Two equal links side by side form the lower half of the toggle that closes a circuit breaker and keeps it closed. Sizes run from the link's anchor, along and square to the line to its knee.

The anchor pin has 6 mm ends and turns with the links. The knee, 54.4 away, turns on an 8 mm pin. To close, an 8 mm drive pin, circling the anchor at a radius of 24, catches the link when 37° behind its line and swings it by 45°. On a trip the anchor moves away under load. The drive pin then slides along the link and ends up at 39.5 along and 3.1 aside, on the same side, where it needs free room. On the other side the 14 mm camshaft crosses close under the closed links, its centre 35.9 along and 17.6 off the line.

Each link has 3.5 mm of room in thickness. It carries 300 N while closed, and at most 2.15 kN at a short circuit's peak (estimate, to be tested). Endurance: 12,500 cycles. Order quantity: 8,000 a year.

The outline follows from the two places of the drive pin and from the camshaft. A hump, rounded to 5 mm and centred 22.7 along and 6.2 aside, meets the pin exactly when it trails by 37°. Behind the hump the edge drops to 1 mm below the link's line, so that after a trip the pin finds its room there and the toggle can fold round it. The underside, 10 mm below the line, clears the camshaft by 17.6 - 7 - 10 = 0.6 mm, so the neck can't be made deeper.

This hollow pushes the neck, 9 mm high, 5.5 mm off the line of force. At 2.15 kN it sees 2150 / 27 = 80 MPa of pressure and 2150 x 5.5 / 40.5 = 292 MPa of bending, 372 together. Mild steel would yield. Case-hardened 16MnCr5 has the core strength, and its hard skin stands the sliding pin.

A thickness of 3 mm leaves 0.5 of the room as play. The link is blanked and drilled, and the knee's 8 mm bore is ground after hardening. The anchor's 6 mm hole is countersunk on both faces, so the riveted pin end finishes flush.

The part in build123d (millimetres):

```python
"""Lower toggle link. The drive pin pushes on its hump; on a trip the hump slides away and the pin drops into the hollow behind it."""

from math import acos, atan2, cos, degrees, dist, radians, sin
from build123d import *

def polar(radius, angle, about=(0, 0)):
    return (about[0] + radius * cos(radians(angle)), about[1] + radius * sin(radians(angle)))


def heading(a, b):
    return degrees(atan2(b[1] - a[1], b[0] - a[0]))


flare = 0.5  # depth of the countersink that a riveted end fills
link_thickness = 3
pin_d = 8
rivet_d = 6
toggle_link = 54.4
toggle_eye, toggle_hump, toggle_hollow = 7, (22.7, 6.2, 5), [(u, -5.5, 4.5) for u in (36, 45)]  # circles of the lower link's outline


def both(y):
    return (-y, y)


def web(*eyes):
    """The taut outline round circles (u, v, radius), given in their order round it."""
    eyes = list(eyes)
    if sum(a[0] * b[1] - a[1] * b[0] for a, b in zip(eyes, eyes[1:] + eyes[:1])) < -1e-6:
        eyes.reverse()
    pairs = list(zip(eyes, eyes[1:] + eyes[:1]))
    normals = [heading(a, b) - degrees(acos((a[2] - b[2]) / dist(a[:2], b[:2]))) for a, b in pairs]
    with BuildSketch() as shape:
        with BuildLine():
            for (a, b), here, onward in zip(pairs, normals, normals[1:] + normals[:1]):
                Line(polar(a[2], here, a), polar(b[2], here, b))
                CenterArc(b[:2], b[2], here, (onward - here) % 360)
        make_face()
    return shape.sketch


def eased(sketch, inside, outside=0.5):
    """The same outline with its inside and outside corners rounded."""
    with BuildSketch() as shape:
        add(sketch)
        for amount in (inside, -inside - outside, outside):
            offset(amount=amount)
    return shape.sketch


def rivet_holes(d, places, *faces, plane=Plane.XY):
    """Cuts holes with a countersink on each of the faces: levels on the plane's normal, of which one at 0 or less looks backward."""
    with Locations(*[Plane(plane.from_local_coords((*at, level)), z_dir=plane.z_dir * (1 if level > 0 else -1)) for at in places for level in faces]):
        CounterSinkHole(d / 2, d / 2 + flare, counter_sink_angle=90)


with BuildSketch() as shape:
    add(web((0, 0, toggle_eye), toggle_hollow[0], toggle_hump))
    add(web(*toggle_hollow))
    add(web(toggle_hollow[1], (toggle_link, 0, toggle_eye)))
with BuildPart() as link:
    extrude(eased(shape.sketch, 3), link_thickness / 2, both=True)
    rivet_holes(rivet_d, [(0, 0)], *both(link_thickness / 2))
    with Locations((toggle_link, 0)):
        Hole(pin_d / 2)

result = link.part
```
